We need the piece that ties two shoulder servos and a circuit board into the torso of a 1 kg desktop humanoid. Datum: midway between the hip axes; x left, y rearward, z up, in mm.

- Servo seats: x ±32.3, facing outward, y 8.4 to 13.8, z 94.2 to 113.8. Screw holes at y 11.2, z 96.5 and 111.5. A 10.6 collar surrounds each output at y 6, z 104. The cases reach forward to y −22; ahead of the seats they stand out to x ±35.2.
- Back frame: flanges with inner faces at x ±33.5 and M2 clearance holes at y 17, z 80 and 96.
- Board: upright, rear face at y −1.6, z 56 to 93, 45 wide, 56 wide above z 83; a tongue 11 wide rises from the middle of its top to z 101.5. M2 holes at x 0, z 61.5 and 68.5, and at x ±18.3, z 88.4. It needs 2.8 free behind.
- A 7 x 11 connector pad sticks to a downward face at z 74, centred on x 27.5, y −14.
- Two arm leads enter under each servo.

Servos stall at 0.64 N m; plugs go in with 30 N. 200 a year, indoors.

One folded channel can reach all these faces: 1.2 mm aluminium 5052, laser cut and bent, with no tool to pay for at 200 a year.

The walls' outer faces lie at x ±33.5, against the back frame, and their inner faces at ±32.3 on the servo seats, so one thickness fills the gap. Clinch nuts at y 17 take the back frame's screws. Ahead of y 8.7 each wall stops at z 94, just under the case; behind that it rises as an ear to the two servo screws. They are 15 mm apart, so a stall loads them with 0.64 / 0.015 = 43 N.

The floor at z 74 has a bay 48 mm wide, open to the front, for the board. A tab folded down and two uprights folded up at the bay's rear edge carry four standoffs. Their front faces at y 1.2 leave the 2.8 mm. The upper supports keep the board's wide top from bending back over the tab when a plug is pushed in there. The floor strip beside the bay takes the connector pad, and a 26 x 11 mm window in each wall passes the arm leads.

The model, in build123d:

```python
"""Shoulder frame. A channel that carries the shoulder servos. The hub board stands in the bay of its floor, on a tab below and an upright behind each top corner."""

from build123d import *

SIDES = {1: "left", -1: "right"}
T = 1.2
BEND_R = 1.2
BEND = BEND_R + T  # from the outside corner to the start of the flat
M2_CLEAR = 2.2
NUT_HOLE = 3.6
POST_HOLE = 3.2
BOARD_POST = 4
CLINCH_EDGE = 3.2  # from the centre of an M2 nut or standoff to a free edge of the sheet
SERVO_W = 19.6
FAR_SEAT = 10.8
NEAR_STEP = 2.4
HOLE_X = 7.5
NEAR_HOLE = 5.2
COLLAR_R = 5.3
NEAR_EAR_TIP = NEAR_STEP + 0.3
COLLAR_CLEAR = COLLAR_R + 0.4
SHOULDER_X, SHOULDER_Y, SHOULDER_Z = 22.7, 6, 104  # middle of the pitch servo
TORSO_X = SHOULDER_X + FAR_SEAT + T
FRAME_X = TORSO_X - T
FRAME_FLOOR, FRAME_FRONT, FRAME_REAR, FLOOR_REAR = 74, -21, 23, 16.5
FRAME_WINDOW = (-14, 12, 79.5, 90.5)
FRAME_HOLES, FRAME_TAB = [(17, 80), (17, 96)], (4.5, 24)  # half widths of the tab and its bay
PCB_T, BOARD_GAP = 1.6, BOARD_POST - T
CHEST_BOARD_Y = -15.2
CHEST_BOARD_HOLES = [(0, 61.5), (0, 68.5)]
HUB_POST = 12
HUB_Y = CHEST_BOARD_Y + HUB_POST + PCB_T
HUB_TAB_Y = HUB_Y + BOARD_GAP
HUB_ROWS = [61.4 + 9 * k for k in range(4)]
HUB_SCREW_X = 18.3
HUB_SCREWS, HUB_UPRIGHT = [(s * HUB_SCREW_X, HUB_ROWS[3]) for s in SIDES], (8, HUB_SCREW_X + CLINCH_EDGE)  # inner and outer edge of the frame's uprights


def level(z):
    """A sketch plane (x, y) whose sheet lies above z."""
    return Plane.XY.offset(z)


def side(x):
    """A sketch plane (y, z) for a sheet whose outer face lies at x."""
    return Plane.YZ.offset(x - T if x > 0 else x)


def outline(corners, mode=Mode.ADD):
    """A polygon in the open sketch. A corner is (u, v) or (u, v, radius)."""
    face = Face(Wire.make_polygon([c[:2] for c in corners]))
    for u, v, r in (c for c in corners if len(c) == 3):
        face = face.fillet_2d(r, [face.vertices().sort_by_distance((u, v, 0))[0]])
    add(face if face.normal_at().Z > 0 else -face, mode=mode)


def flipped(corners):
    return [(-c[0], *c[1:]) for c in reversed(corners)]


def symmetric(half):
    return half + flipped(half)


def panel(u0, u1, v0, v1, r=0, mode=Mode.ADD):
    """A rectangle between four edges."""
    outline([(u, v, r) if r else (u, v) for u, v in ((u0, v0), (u1, v0), (u1, v1), (u0, v1))], mode)


def holes(places, d):
    with Locations(*places):
        Circle(d / 2, mode=Mode.SUBTRACT)


def bend(start, end, one, other):
    """A right-angle bend along the outside corner from start to end; its two walls run away toward one and other."""
    start, end, one, other = Vector(start), Vector(end), Vector(one), Vector(other)
    with BuildSketch(Plane(start + (one + other) * BEND, x_dir=-one, z_dir=one.cross(other))) as quarter:
        Circle(BEND)
        Circle(BEND_R, mode=Mode.SUBTRACT)
        Rectangle(BEND, BEND, align=Align.MIN, mode=Mode.INTERSECT)
    extrude(quarter.sketch, amount=(end - start).length, dir=(end - start).normalized())


X, Y, Z = Vector(1, 0, 0), Vector(0, 1, 0), Vector(0, 0, 1)
BOTH = (-1, 1)
SHOULDER_NEAR_HOLES = [(SHOULDER_Y + NEAR_HOLE, SHOULDER_Z + k * HOLE_X) for k in BOTH]
SHOULDER_TOP = SHOULDER_Z + SERVO_W / 2

low, half, (tab, bay), root = FRAME_FLOOR, FRAME_X - BEND, FRAME_TAB, HUB_TAB_Y + BEND
ledge, ear = SHOULDER_Z - SERVO_W / 2 - 0.2, SHOULDER_Y + NEAR_EAR_TIP
(inner, outer), top, behind_hub = HUB_UPRIGHT, HUB_SCREWS[0][1] + CLINCH_EDGE, Plane.XZ.offset(-HUB_TAB_Y - T)
with BuildPart() as frame:
    with BuildSketch(level(low)):
        outline(symmetric([(tab, root), (tab, root + T, 1), (inner, root + T, 1), (inner, root), (outer, root), (outer, root + T, 1), (bay, root + T, 1),
                           (bay, FRAME_FRONT, 1.5), (half, FRAME_FRONT), (half, FLOOR_REAR)]))
    extrude(amount=T)
    bend((-tab, HUB_TAB_Y, low + T), (tab, HUB_TAB_Y, low + T), Y, -Z)
    with BuildSketch(behind_hub):
        outline(symmetric([(tab, CHEST_BOARD_HOLES[0][1] - 3.5, 2), (tab, low + T - BEND)]))
        holes(CHEST_BOARD_HOLES, POST_HOLE)
    extrude(amount=T)
    for s in BOTH:
        bend((s * inner, HUB_TAB_Y, low), (s * outer, HUB_TAB_Y, low), Y, Z)
        with BuildSketch(behind_hub):
            outline([(s * inner, low + BEND), (s * outer, low + BEND), (s * outer, top, 1.5), (s * inner, top, 3)])
            holes(HUB_SCREWS, POST_HOLE)
        extrude(amount=T)
        bend((s * FRAME_X, FRAME_FRONT, low), (s * FRAME_X, FLOOR_REAR, low), -s * X, Z)
        with BuildSketch(side(s * FRAME_X)):
            outline([(FRAME_FRONT, low + BEND), (FRAME_REAR, low + BEND, 1.5), (FRAME_REAR, SHOULDER_TOP, 4), (ear, SHOULDER_TOP, 1), (ear, ledge), (FRAME_FRONT, ledge, 1.5)])
            holes([(SHOULDER_Y, SHOULDER_Z)], 2 * COLLAR_CLEAR)
            panel(*FRAME_WINDOW, 4, Mode.SUBTRACT)
            holes(SHOULDER_NEAR_HOLES, M2_CLEAR)
            holes(FRAME_HOLES, NUT_HOLE)
        extrude(amount=T)

result = frame.part
```
